A snow blower is hinged to the front of its carrier and swings from 3 degrees down to 18 degrees up. Two arms join the blower's upright mounting plate to the hinge; design the arm. Coordinates: y rearward, z up from the ground.
- The mounting plate's rear face is at y -78, from z 58 to 238. The arm is welded to it.
- Hinge axis: y -25, z 205. A pressed-in plain bush, 18 mm outside and 7 mm long with a 1 mm flange, runs on a 16 mm shoulder 10 mm long.
- The carrier's wall lies 2 mm inside the arm, and a track 20 mm outside it.
- The carrier's cover begins above z 232, behind y -8.
- Load per arm: 1,250 N horizontal from the lifting actuator and 170 N of weight.
- Salted snow, -25 °C.
- Yearly need: 4,000.

A flat arm in the plane of the load needs no bends, so this is a laser-cut plate of 6 mm S235. The thickness suits the bush: with its 1 mm flange it fills the 7 mm exactly. The seat is reamed after cutting, because a laser's edge is too rough and tapered for a press fit. It is reamed to 18 H7 (18.000 to 18.018 mm): plain bushes are made oversize for that bore, and a tighter one, even of 17.98 mm, could close the bush onto its shoulder. After welding the arm is painted against the salt, with the seat masked.

The arm meets the mounting plate along 120 mm, from z 110 to 230, and tapers to the hinge. The horizontal pull acts 35 mm above the weld's middle and the weight 53 mm behind it. Even if both bent the root the same way, it would bear 53 N m, or 4 MPa on 6 x 120 mm, and the direct pull adds 2 MPa.

Behind the bush 9 mm of steel remains. That end is rounded almost concentrically with the hinge, so it keeps within about 20 mm of the axis as the arm swings and never reaches the cover at z 232.

The part in build123d (millimetres):

```python
"""Pitch cheek."""

import math
from build123d import *

SEAT_D = 18  # reamed to H7; the bush is oversize for its press fit
PIVOT_Y = -25
PIVOT_Z = 205
PLATE_6 = 6
PITCH_Y = -84


def neighbours(corners):
    """Each corner with its radius and the unit ways to the corner before and after it."""
    points = [Vector(c[0], c[1]) for c in corners]
    for k, (corner, p) in enumerate(zip(corners, points)):
        yield p, corner[2] if len(corner) > 2 else 0, (points[k - 1] - p).normalized(), (points[(k + 1) % len(points)] - p).normalized()


def outline(corners, plane=Plane.XY):
    """A face through corners (u, v) or (u, v, radius)."""
    ends, edges = [], []
    for p, r, back, on in neighbours(corners):
        half = math.radians(back.get_angle(on)) / 2
        ends.append((p + back * (r / math.tan(half)), p + on * (r / math.tan(half))))
        if r:
            edges.append(Edge.make_three_point_arc(ends[-1][0], p + (back + on).normalized() * (r / math.sin(half) - r), ends[-1][1]))
        edges.append(len(ends))
    edges = [Edge.make_line(ends[e - 1][1], ends[e % len(ends)][0]) if isinstance(e, int) else e for e in edges]
    return plane.location * Face(Wire(edges))


def peg(at, d, h0, h1, draft=0.0, plane=Plane.XY):
    """A round solid, d across at h0, that widens by its draft toward h1."""
    start = Plane(plane.from_local_coords((at[0], at[1], h0)), x_dir=plane.x_dir, z_dir=plane.z_dir * math.copysign(1, h1 - h0))
    if not draft:
        return Solid.make_cylinder(d / 2, abs(h1 - h0), start)
    return Solid.make_cone(d / 2, d / 2 + abs(h1 - h0) * math.tan(math.radians(draft)), abs(h1 - h0), start)


def slab(corners, h0, h1, plane=Plane.XY):
    return Solid.extrude(outline(corners, plane.offset(h0)), plane.z_dir * (h1 - h0))


ACROSS = Plane.YZ  # sketches in (y, z), heights along +x

y = PITCH_Y + PLATE_6
with BuildPart() as cheek:
    add(slab([(y, 110), (PIVOT_Y + 18, PIVOT_Z - 8, 18), (PIVOT_Y + 18, PIVOT_Z + 18, 17), (y, 230)], 0, PLATE_6, ACROSS))
    add(peg((PIVOT_Y, PIVOT_Z), SEAT_D, 0, PLATE_6, 0, ACROSS), mode=Mode.SUBTRACT)

result = cheek.part
```
